Design the fixed table and fence of a hand mitre saw: work 65 mm wide, 50 high, 450 supported; 200 N down; sawdust. 20,000 a year, low cost.

Datum: pivot axis, fence face, table top.

- Arm, swinging ±46° below: bush 16 bore, from 30 to 50 down; thrust washer 38 across, its top 28 down. Disc springs and an M10 x 20 screw with 2.5 washer close the stack 54 down.
- Lock plate: top 28 down, two M5 screws at radius 65, ±72° from front. The lock bolt swings with the arm at radius 65, its head 16 across, top 24.5 down.
- Latch tooth: radius 107 to 112, entering 3.1 above a face 28 down; 6.5 wide, flanks 24°. Stops at 0, ±22.5, ±30, ±36, ±45°.
- Pointer: outside radius 114.
- Moving parts hang 72 down.
- Blade: leans ±45° about table level at any mitre.
- Accessories: upright M10, 20 behind the fence, both sides; forward-facing M8 at both ends.
- Baseboard: four M5 screws, 9.5 engaged.

One casting keeps fence, pivot and notches in fixed relation, so I die cast it in aluminium A380 with an open underside, 3 mm walls, ribs, and a top 4 mm thick at its lands.

It is 500 mm long and 77 mm deep in front of a 58 mm fence. The fence opens to 96 mm each side at its top, where the blade needs 82 mm at the front face and 87 mm at the back edge. The wing edges run at 45° beside the blade. Lands 1.5 mm proud, slanting grooves and fence pockets give dust somewhere to go.

Legs 92 mm high leave 20 mm under the moving parts, and splay 10° for a wider stance.

The journal is cast in and milled to 15.95 mm, for 0.05 mm of play in the bush. The rim ends at radius 112, inside the pointer, with the nine notches cast along the pull. Only feet, journal, thrust face, seats, lands and fence face are milled, so the casting carries stock there.

The model, in CadQuery:

```python
"""Table."""

import math
import cadquery as cq

WALL, DRAFT, CORE_DRAFT = 3, 1.5, 2
STOCK = 0.5  # on milled faces; the feet are drawn finished, so the die must add it there
TICK_W = 0.6
TICK_DEPTH = 0.4
MITRE_TICKS = (3.5, 5, 6.5)
TICK_DRAFT = 10  # on the quadrant's ticks, marks and label recess
TYPE_LABEL, TYPE_LABEL_Y, RECESS_DEPTH = (63, 26, 5), -58, 0.5
TABLE_L, TABLE_D, TABLE_H, SPLAY = 500, 77, 92, 10
TOP_T = 4
WING_X = 18  # where a wing's 45 degree edge meets the fence
LAND_H, LAND_INSET, DUST_GAP = 1.5, 0.5, 2.5
GROOVES, GROOVE_X, GROOVE_W, GROOVE_PITCH, GROOVE_Y, GROOVE_END = 8, 33, 11, 25.6, (-68, -12), 241
FENCE_H, FENCE_TOP_T, FENCE_TIP, FENCE_SHOULDER = 58, 4.5, 15, 96
FENCE_T = 6
FENCE_NOTCH_X, FENCE_NOTCH = 129, (9.5, 22.5, 9)  # floor, mouth, depth
POCKETS, POCKET_X, POCKET_PITCH, POCKET_Z, POCKET_W = 6, 52, 35, 8, (6.5, 25.5)
TOWER_X, TOWER_Y, TOWER_R, TOWER_W = 159, 20, 9, 25
TOWER_THREAD = 15  # M10, for the work clamp
SOCKET_X, SOCKET_Z, SOCKET_R, SOCKET_FACE = 238, -13, 7.5, -81  # M8, for the length stop
SOCKET_L = 9
APRON_Z, APRON_STEP = -28, (101, -18)
ARCH = [(233, -TABLE_H), (227, -60), (157, APRON_Z)]
END_ARCH_W, FOOT_PAD, PAD_INSET, FOOT_THREAD = 62, 22, 7.5, 12
QUADRANT_Z, QUADRANT_R, RIM_R, RIM_Z, DISC_R = -6, 96, 112, -18.5, 32
RIM_T = 4
SHELF_W, SHELF_Y, SHELF_T = 60, 34, 4  # stiffens the disc and takes the gate
NOTCHES, NOTCH = (-45, -36, -30, -22.5, 0, 22.5, 30, 36, 45), (6.5, 3, 4)  # mouth, roof, depth: too steep for the tooth to wedge
RIB_T, RIB_Z, RIB_X, CENTRE_RIB_Z = 4, -26, (110, 190), -22
SPREAD = (TABLE_H - LAND_H) * math.tan(math.radians(SPLAY))
FEET = [(side * (TABLE_L / 2 + SPREAD - PAD_INSET), y) for side in (-1, 1) for y in (-TABLE_D - SPREAD + PAD_INSET, FENCE_T + SPREAD - PAD_INSET)]
MITRE = 45
ARM_TOP = -30
LOCK_BAY = (-32, -98)
THRUST_Z, THRUST_R, JOURNAL_D, JOURNAL_FILLET, PIVOT_THREAD = -28, 18, 15.95, 1, 20
BUSH = (18, 16, 20)
SHIM = (22, 16.06, 1)
DISC_FITTED = 1.5
HUB_BOTTOM = ARM_TOP - BUSH[2]
JOURNAL_END = HUB_BOTTOM - SHIM[2] - 2 * DISC_FITTED
LOCK_R = -sum(LOCK_BAY) / 2
LOCK_PLATE_ARC = 72
SEAT_R, SEAT_THREAD, SEAT_CORE = 5, 10, 20  # M5, for the lock plate; the cored hole runs on past the thread


def lean(height, angle=DRAFT):
    return height * math.tan(math.radians(angle))


def polar(r, angle):
    """The point at radius r, angle from -Y toward +X."""
    return r * math.sin(math.radians(angle)), -r * math.cos(math.radians(angle))


def both_sides(points):
    return [*points, *((-x, y) for x, y in reversed(points))]


def copies(tool, places, z=0):
    """The tool at each of the places, at height z."""
    return cq.Workplane("XY", origin=(0, 0, z)).pushPoints(places).eachpoint(lambda loc: tool.moved(loc), True)


def turned(tool, angles):
    """The tool turned about Z to each of the angles."""
    return copies(tool, [cq.Location((0, 0, 0), (0, 0, 1), angle) for angle in angles])


def drilled(d, depth, thread, thread_depth):
    """A blind hole from z = 0 up, with the drill's point, and a thread or reamed seat at its mouth."""
    return (
        cq.Workplane("XZ")
        .polyline([(0, 0), (thread / 2, 0), (thread / 2, thread_depth), (d / 2, thread_depth), (d / 2, depth), (0, depth + 0.3 * d)])
        .close()
        .revolve(360, (0, 0, 0), (0, 1, 0))
        .val()
    )


def wing_plan(back, grow):
    """The corners of the right wing, with every edge moved out by grow."""
    back, front, end = back + grow, -TABLE_D - grow, TABLE_L / 2 + grow
    slant = WING_X - grow * math.sqrt(2)
    return [(slant - back, back), (slant - front, front), (end, front), (end, back)]


def wing_block(inset=0, top=-LAND_H):
    """The right wing, solid down to the feet."""

    def rounded(edge):
        c = edge.Center()
        return -TABLE_H + 1 < c.z < top - 1 and (c.y < 0 or c.x < WING_X)

    block = (
        cq.Workplane("XY", origin=(0, 0, -TABLE_H))
        .polyline(wing_plan(FENCE_T, SPREAD - inset))
        .close()
        .extrude(TABLE_H + top, taper=SPLAY)
        .edges()
        .filter(rounded)
        .fillet(2 if inset else 3)
    )
    if inset:
        block = block.faces(">Z").edges().fillet(1.5)
    return block


def centre_block(bottom, inset=0):
    """The quadrant in front of the fence and the disc behind it, solid down to bottom."""
    top, rim, knee = QUADRANT_Z - inset, RIM_R - (RIM_T if inset else 0), RIM_Z - inset / 4
    quadrant = (
        cq.Workplane("XZ")
        .polyline([(0, top), (inset / 3 - QUADRANT_R, top), (-rim, knee), (-rim - lean(knee - bottom, CORE_DRAFT), bottom), (0, bottom)])
        .close()
        .revolve(180, (0, 0, 0), (0, 1, 0))
    )
    disc = (
        cq.Workplane("XZ")
        .polyline([(0, top), (0, bottom), (DISC_R - inset + lean(top - bottom, CORE_DRAFT), bottom), (DISC_R - inset, top)])
        .close()
        .revolve(180, (0, 0, 0), (0, 1, 0))
    )
    return quadrant.union(disc)


def shelf():
    return (
        cq.Workplane("XY", origin=(0, 0, APRON_Z))
        .polyline(both_sides([(SHELF_W / 2 + 10, FENCE_T), (SHELF_W / 2, SHELF_Y)]))
        .close()
        .extrude(SHELF_T, taper=0.6)
    )


def tower_block(inset=0):
    """The boss behind the right fence, solid down to the feet."""
    front, back, top, bottom = FENCE_TOP_T - 1, TOWER_Y + TOWER_R, FENCE_H - inset, -TABLE_H
    spread = lean(top - bottom, 1.3)
    corners = both_sides([(TOWER_W / 2 - inset, front + inset / 2), (TOWER_R - 0.5 - inset, back - inset)])
    outline = cq.Wire.makePolygon([cq.Vector(x, y, 0) for x, y in corners], close=True).offset2D(spread, "intersection")[0]
    plan = cq.Sketch().face(outline).vertices(">Y").fillet(TOWER_R - 0.5 - inset + spread)
    return cq.Workplane("XY", origin=(TOWER_X, 0, bottom)).placeSketch(plan).extrude(top - bottom, taper=1.3)


def socket_boss(y0, y1, height):
    """A round-ended boss about the right length-stop socket, from y0 to y1; its flanks spread over height, up or down."""
    flank, slant = SOCKET_R + lean(abs(height), 4), abs(lean(height, 3))
    boss = (
        cq.Workplane("XZ", origin=(SOCKET_X, y1, SOCKET_Z))
        .moveTo(flank, height)
        .lineTo(SOCKET_R, 0)
        .threePointArc((0, -math.copysign(SOCKET_R, height)), (-SOCKET_R, 0))
        .lineTo(-flank, height)
        .close()
        .extrude(y1 - y0)
    )
    sides = (
        cq.Workplane("YZ")
        .polyline([(y0 + slant, SOCKET_Z - height), (y1 - slant, SOCKET_Z - height), (y1, SOCKET_Z + height), (y0, SOCKET_Z + height)])
        .close()
        .extrude(TABLE_L)
    )
    return boss.intersect(sides)


def table_room():
    """The hollow under the table, with its ribs and bosses left standing."""
    right = cq.Workplane("YZ").rect(2 * TABLE_L, 2 * TABLE_L).extrude(TABLE_L)
    room = wing_block(WALL, -TOP_T).union(centre_block(-TABLE_H, WALL)).intersect(right)
    for places, bottom in ((RIB_X, RIB_Z), ([0], CENTRE_RIB_Z)):  # the lock bolt and the tooth pass under the centre rib
        room = room.cut(
            cq.Workplane("XY", origin=(0, 0, -TOP_T))
            .pushPoints([(x, 0) for x in places])
            .rect(RIB_T, 2 * RIM_R + 10)
            .extrude(bottom + TOP_T, taper=DRAFT)
        )
    length = RIB_X[0] / math.sin(math.radians(LOCK_PLATE_ARC))
    room = room.cut(
        cq.Workplane("XY", origin=(0, -length / 2, -TOP_T))
        .rect(RIB_T, length)
        .extrude(RIB_Z + TOP_T, taper=DRAFT)
        .rotate((0, 0, 0), (0, 0, 1), LOCK_PLATE_ARC)
    )
    # screw pads in the legs
    plan = cq.Sketch().rect(FOOT_PAD, FOOT_PAD).vertices().fillet(6)
    pad = cq.Workplane("XY").placeSketch(plan).extrude(TOP_T - TABLE_H, taper=DRAFT).val()
    room = room.cut(copies(pad, [(x + 4, y + 4 * way) for (x, y), way in zip(FEET[2:], (-1, 1))], -TOP_T))
    room = room.cut(socket_boss(SOCKET_FACE, SOCKET_FACE + SOCKET_L, 10))
    return room.mirror("YZ", union=True)


SEATS = [polar(LOCK_R, side * LOCK_PLATE_ARC) for side in (-1, 1)]


def table_bosses():
    """Journal, thrust ring and the two seats of the lock plate, as cast."""
    top, face, end, r = QUADRANT_Z - WALL / 2, THRUST_Z - STOCK, JOURNAL_END - STOCK, JOURNAL_D / 2 + 0.3
    bosses = (
        cq.Workplane("XZ")
        .polyline([(0, end), (r, end), (r + lean(top - end, 0.8), top), (0, top)])
        .close()
        .polyline([(THRUST_R - WALL, face), (THRUST_R, face), (THRUST_R + 1, top), (THRUST_R - WALL - 1, top)])
        .close()
        .revolve(360, (0, 0, 0), (0, 1, 0))
    )
    seat = cq.Solid.makeCone(SEAT_R, SEAT_R + lean(-LAND_H - face), -LAND_H - face - 1)
    return bosses.union(copies(seat, SEATS, face))


def fence():
    """The right half of the fence as cast, with its tapered pockets."""
    floor, mouth, depth = FENCE_NOTCH
    half = (
        cq.Workplane("XZ", origin=(0, FENCE_T, 0))
        .polyline([
            (FENCE_TIP, QUADRANT_Z), (TABLE_L / 2, QUADRANT_Z), (TABLE_L / 2, -LAND_H), (TABLE_L / 2 - lean(FENCE_H), FENCE_H),
            (FENCE_NOTCH_X + mouth / 2, FENCE_H), (FENCE_NOTCH_X + floor / 2, FENCE_H - depth),
            (FENCE_NOTCH_X - floor / 2, FENCE_H - depth), (FENCE_NOTCH_X - mouth / 2, FENCE_H),
            (FENCE_SHOULDER, FENCE_H), (FENCE_TIP + 0.5, 2),
        ])
        .close()
        .extrude(2 * FENCE_T)
        .edges("|Y")
        .filter(lambda e: e.Center().z > 0)
        .fillet(2.5)
    )
    section = (
        cq.Workplane("YZ")
        .polyline([(-1.1, QUADRANT_Z), (FENCE_T, QUADRANT_Z), (FENCE_T, -LAND_H), (FENCE_TOP_T, FENCE_H), (-0.3, FENCE_H)])
        .close()
        .extrude(TABLE_L)
    )
    half = half.intersect(section)
    pocket = (
        cq.Workplane(cq.Plane((0, 1, POCKET_Z), (1, 0, 0), (0, -1, lean(1, 1))))
        .polyline(both_sides([(POCKET_W[0] / 2, 0), (POCKET_W[1] / 2, FENCE_H - POCKET_Z + 0.5)]))
        .close()
        .extrude(FENCE_T)
        .val()
    )
    return half.cut(copies(pocket, [(POCKET_X + k * POCKET_PITCH, 0) for k in range(POCKETS)]))


def wing():
    """The right wing with its legs, lands, fence and bosses, before it is hollowed."""
    arch = cq.Workplane("XZ").polyline(both_sides(ARCH)).close().extrude(RIM_R, both=True)
    x, z = APRON_STEP
    step = (
        cq.Workplane("XZ", origin=(0, 20 - TABLE_D, 0))
        .polyline([(0, APRON_Z - 1), (x + 8, APRON_Z - 1), (x + 8, APRON_Z), (x + 1, APRON_Z), (x, z), (0, z)])
        .close()
        .extrude(TABLE_D)
        .edges("|Y")
        .edges(cq.selectors.NearestToPointSelector((x + 1, -TABLE_D, APRON_Z)))
        .fillet(5)
    )
    end_arch = (
        cq.Workplane("YZ", origin=(0, (FENCE_T - TABLE_D) / 2, 0))
        .polyline(both_sides([(END_ARCH_W / 2, -TABLE_H), (END_ARCH_W / 2 - 6, ARCH[1][1])]))
        .close()
        .extrude(TABLE_L)
    )
    part = wing_block().union(tower_block()).cut(arch).cut(step).cut(end_arch)

    plan = wing_plan(LAND_INSET - DUST_GAP, -LAND_INSET)
    lands = cq.Sketch().polygon([*plan, plan[0]]).vertices().fillet(3)
    part = part.union(cq.Workplane("XY", origin=(0, 0, -LAND_H)).placeSketch(lands).extrude(LAND_H + STOCK, taper=SPLAY))

    grooves = cq.Sketch()
    for k in range(GROOVES):
        x = GROOVE_X + k * GROOVE_PITCH
        grooves = grooves.polygon([(x, 0), (x + TABLE_D, -TABLE_D), (x + TABLE_D + GROOVE_W, -TABLE_D), (x + GROOVE_W, 0), (x, 0)])
    grooves = grooves.push([(GROOVE_END / 2, sum(GROOVE_Y) / 2)]).rect(GROOVE_END, GROOVE_Y[1] - GROOVE_Y[0], mode="i")
    part = part.cut(cq.Workplane("XY", origin=(0, 0, STOCK)).placeSketch(grooves).extrude(-LAND_H - STOCK, taper=SPLAY))

    return part.union(fence()).union(socket_boss(SOCKET_FACE - 0.5, SOCKET_FACE + 6, -17))


def tower_room():
    plug = (
        cq.Workplane("XY", origin=(TOWER_X, TOWER_Y + 4, FENCE_H))
        .rect(2 * TOWER_W, 23)
        .extrude(-TOWER_THREAD, taper=3)
    )
    return tower_block(WALL).cut(plug).mirror("YZ", union=True)


def scale_tick(length):
    """A tick on the quadrant's slope, pointing along -Y."""
    drop, middle = (QUADRANT_Z - RIM_Z) / (RIM_R - QUADRANT_R), 0.7 + length / 2
    outlines = [
        cq.Workplane(cq.Plane((0, middle - RIM_R, RIM_Z + middle * drop + z), (1, 0, 0), (0, -drop, 1)))
        .rect(TICK_W + 2 * lean(z, TICK_DRAFT), math.hypot(length, length * drop) + 2 * lean(z, TICK_DRAFT))
        .val()
        for z in (-TICK_DEPTH, TICK_DEPTH)
    ]
    return cq.Solid.makeLoft(outlines, True)


def table_casting():
    mouth, roof, depth = NOTCH
    notch = (
        cq.Workplane("XZ", origin=(0, -(RIM_R - RIM_T - 1), 0))
        .polyline(both_sides([(mouth / 2, APRON_Z), (roof / 2, APRON_Z + depth)]))
        .close()
        .extrude(RIM_T + 2)
        .val()
    )
    casting = wing().mirror("YZ", union=True).union(centre_block(APRON_Z)).union(shelf())
    casting = casting.cut(table_room()).cut(tower_room()).union(table_bosses())
    casting = casting.cut(turned(notch, NOTCHES))
    for k, length in enumerate(MITRE_TICKS):
        angles = [angle for angle in range(-MITRE, MITRE + 1) if (angle % 5 == 0) + (angle % 10 == 0) == k]
        casting = casting.cut(turned(scale_tick(length), angles))
    recesses = (
        cq.Sketch()
        .push([(0, TYPE_LABEL_Y)])
        .rect(TYPE_LABEL[0] + 2, TYPE_LABEL[1] + 2)
        .reset()
        .vertices()
        .fillet(TYPE_LABEL[2] + 1)
        .reset()
        .push([(0, 6 - QUADRANT_R), (0, DISC_R - 6)])  # marks of the square cut
        .rect(1, 9)
    )
    casting = casting.cut(cq.Workplane("XY", origin=(0, 0, QUADRANT_Z)).placeSketch(recesses).extrude(-RECESS_DEPTH, taper=TICK_DRAFT))
    # cored leads
    pivot_core = cq.Solid.makeCone(4, 3.15, QUADRANT_Z - TOP_T - 2 - JOURNAL_END)
    seat_core = cq.Solid.makeCone(2.05, 1.5, SEAT_CORE)
    return casting.cut(copies(pivot_core, [(0, 0)], JOURNAL_END - STOCK)).cut(copies(seat_core, SEATS, THRUST_Z - STOCK))


# lands and fence face
milled = cq.Workplane("XY").box(2 * TABLE_L, RIM_R, FENCE_H + 1, centered=(True, False, False)).translate((0, -RIM_R, 0))

# journal and thrust face
r = JOURNAL_D / 2
journal = (
    cq.Workplane("XZ")
    .moveTo(THRUST_R + 2, THRUST_Z)
    .lineTo(r + JOURNAL_FILLET, THRUST_Z)
    .tangentArcPoint((-JOURNAL_FILLET, -JOURNAL_FILLET))
    .lineTo(r, JOURNAL_END + 0.3)
    .lineTo(r - 0.3, JOURNAL_END)
    .lineTo(0, JOURNAL_END)
    .lineTo(0, JOURNAL_END - 1)
    .lineTo(THRUST_R + 2, JOURNAL_END - 1)
    .close()
    .revolve(360, (0, 0, 0), (0, 1, 0))
)
seats = cq.Workplane("XY", origin=(0, 0, THRUST_Z)).pushPoints(SEATS).circle(SEAT_R + 1).extrude(-1)
towers = (
    cq.Workplane("XY", origin=(0, 0, FENCE_H))
    .pushPoints([(side * TOWER_X, TOWER_Y) for side in (-1, 1)])
    .circle(5)
    .extrude(-TOWER_THREAD - 1)
)
sockets = (
    cq.Workplane("XZ", origin=(0, SOCKET_FACE + SOCKET_L + 1, 0))
    .pushPoints([(side * SOCKET_X, SOCKET_Z) for side in (-1, 1)])
    .circle(4)
    .extrude(SOCKET_L + 2)
)

result = (
    table_casting()
    .cut(milled)
    .cut(journal)
    .cut(seats)
    .cut(copies(drilled(8.5, PIVOT_THREAD + 3, 10, PIVOT_THREAD), [(0, 0)], JOURNAL_END))
    .cut(copies(drilled(4.2, SEAT_THREAD + 2.5, 5, SEAT_THREAD), SEATS, THRUST_Z))
    .cut(copies(drilled(4.2, FOOT_THREAD + 2.5, 5, FOOT_THREAD), FEET, -TABLE_H))
    .cut(towers)
    .cut(sockets)
)
```
